- Fills the space between a control cabinet and the skirt that carries it, along one lower edge of the cabinet.
- The cabinet is 670 mm long. Its underside lies 25 mm above the skirt's level lip, which is 45 mm wide.
- Two M6 bolts rise through the lip into the cabinet's tapped sill. They stand 110 and 560 mm from the cabinet's infeed end, 13 mm inside its outer wall.
- On one side of the machine the skirt ends 85 mm short of the cabinet's infeed end. That corner must still be carried, with 400 N on it.
- Wiped damp daily.
- Two to a machine, 80 a year.

Two loose blocks at the bolts would fill the gap, but would leave the overhanging corner on thin sheet. A bar along the full 670 mm carries it.

Square 6061 bar of 25 mm matches the gap as it comes, so only its ends are sawn. Over the 85 mm overhang, 400 N gives 34 N m. The section modulus is 25³/6 = 2,604 mm³, and the stress 13 MPa.

The two 6.6 mm holes lie 3.5 mm off the bar's middle. That puts the bar's outer face 3 mm outside the cabinet's wall, and leaves 5.7 mm of metal between hole and inner face. The holes are plain, because the sill has the threads. The nearer one is 25 mm inside the skirt's end, so the bolt clamps where there is a lip below. Anodising protects the bar against damp cloths.

The model, in CadQuery:

```python
"""Riser, drawn standing on one end: z runs along the bar, y points up in the machine and x out from the cabinet. Its holes lie 110 from each end, so it fits either side."""

import cadquery as cq

CLEARANCE = {3: 3.4, 4: 4.5, 5: 5.5, 6: 6.6, 8: 9, 10: 11, 12: 13.5}
SIDE_T = 4
BED_W = 344
CABINET_X = -995
CABINET_W = 670
SPACER_L = 83
RISER = 25
SILL_BOLT_X = (-1220, -770)
SKIRT_Y = BED_W / 2 + SIDE_T + SPACER_L

RISER_Y = SKIRT_Y - RISER / 2
SILL_BOLT_Y = 243
RISER_BORES = [(SILL_BOLT_Y - RISER_Y, x - CABINET_X + CABINET_W / 2) for x in SILL_BOLT_X]
w = RISER
h = RISER
length = CABINET_W

result = (
    cq.Workplane("XY")
    .box(w, h, length, centered=(True, True, False))
    .copyWorkplane(cq.Workplane("XZ", origin=(0, -h / 2, 0)))
    .pushPoints(RISER_BORES)
    .hole(CLEARANCE[6])
)
```
